Needed at 6,000 a year, this ring keeps coarse dirt out of a ball screw nut and grease in, while adding almost no drag. Heights are from the nut's end face: it stands on a recess floor 2 below, beside a notch 4 wide that goes down to 4.5 below and out to a radius of 25. A cap surrounds it with a bore that narrows from 47.6 to 47.2 and closes over it with a lip whose underside is at 12.8, whose hole is 44 and whose outer face is at 15. The right-hand screw has a crest of 39, a root of 36.5, a ball circle of 40 and a lead of 5, with a groove centre at 12.5 in line with the notch; a plain 36.4 transport tube must also pass. The same ring serves both ends, from -20 to +80 °C in oil.

Low drag rules out a rubbing lip, so this is a gap seal. One turn of ridge, of radius 1.65 on the 40 mm ball circle, follows the groove about 0.1 clear. Its inside of 36.7 also passes the tube. At -20 °C the ring shrinks by about 0.1 in radius, which uses up the gap, but so soft a ring then only brushes the screw. I mould it in polyurethane, soft enough for the ridge to strip off the core.

The ridge works only in phase with the groove, so a key 3.8 wide sits in the notch. The shoulder ends in a thin rim that stands 0.25 above the lip's underside. The cap squeezes it, which seals the joint and holds the ring down. I estimate that this draws the ridge back by 0.07, and mould it that much further out; the first parts must confirm it.

The ridge comes out at the end face, where a slot 1 wide lets the swept dirt escape.

The model, in CadQuery:

```python
"""Wiper."""

from math import radians, tan
import cadquery as cq

PITCH_R, LEAD, SCREW_R = 20, 5, 19.5
LENGTH = 60
SEAT_H = 2
KEY_AT, KEY_W, KEY_T, KEY_L, KEY_PLAY = 90, 4, 3, 2, 0.1
DRAFT, WALL = 1, 2.2
NOSE_H = 15
LIP_R = 22
WIPER_L, WIPER_R, WIPER_GAP, WIPER_PLAY = 14.5, 23.5, 0.1, 0.1
RIDGE_R, RIDGE_FROM, RIDGE_SPAN = 1.65, -55, 355
RIDGE_SET = 0.07  # the cap's squeeze draws the ridge back so far, into phase with the raceway
OUTLET_AT, OUTLET_W, OUTLET_DEPTH = 200, 1, 1.2
SEAL_H, SEAL_LAND, SQUEEZE = 1, 0.4, 0.25  # the shoulder's rim, drawn unsqueezed, seals under the cap's lip
MIDDLE = -LENGTH / 2


def lean(height):
    return height * tan(radians(DRAFT))


def groove_z(angle):
    return LEAD * (angle / 360 - 0.5)


bore, shoulder, nose = SCREW_R + WIPER_GAP, NOSE_H - WALL + SQUEEZE, LIP_R - WIPER_PLAY
rim = WIPER_R - lean(shoulder)
ridge_z = WIPER_L - (WIPER_L - MIDDLE - groove_z(RIDGE_FROM - KEY_AT) - RIDGE_SET) % LEAD
ridge = (
    cq.Workplane("XZ")
    .moveTo(PITCH_R, 0)
    .circle(RIDGE_R)
    .sweep(cq.Wire.makeHelix(LEAD, LEAD * RIDGE_SPAN / 360, PITCH_R), isFrenet=True)
    .rotate((0, 0, 0), (0, 0, 1), RIDGE_FROM)
    .translate((0, 0, ridge_z))
)
wiper = (
    cq.Workplane("XZ")
    .polyline([(bore + lean(WIPER_L) / 2, -SEAT_H), (WIPER_R, -SEAT_H), (rim, shoulder),
               (rim - SEAL_LAND, shoulder), (nose, shoulder - SEAL_H), (nose, WIPER_L), (bore, WIPER_L)])
    .close()
    .revolve(360, (0, 0, 0), (0, 1, 0))
)
# one turn of ridge runs just clear in the screw's groove, as a gap seal, and comes out at the face
above = cq.Workplane("XY", origin=(0, 0, WIPER_L)).circle(WIPER_R + 1).extrude(2 * LEAD)
wiper = wiper.union(ridge).cut(above)
# a notch in the ridge's outer half lets out the dirt that it sweeps up
outlet = (
    cq.Workplane("XY", origin=(PITCH_R, 0, WIPER_L - OUTLET_DEPTH))
    .box(2 * (WIPER_R - PITCH_R) + 1, OUTLET_W, OUTLET_DEPTH, centered=(True, True, False))
    .rotate((0, 0, 0), (0, 0, 1), OUTLET_AT)
)
wiper = wiper.cut(outlet)
# the key sits in the body's notch
key = (
    cq.Workplane("XY", origin=(PITCH_R + KEY_T / 2, 0, -SEAT_H - KEY_L))
    .box(KEY_T, KEY_W - 2 * KEY_PLAY, KEY_L, centered=(True, True, False))
    .rotate((0, 0, 0), (0, 0, 1), KEY_AT)
)
wiper = wiper.union(key)

result = wiper
```
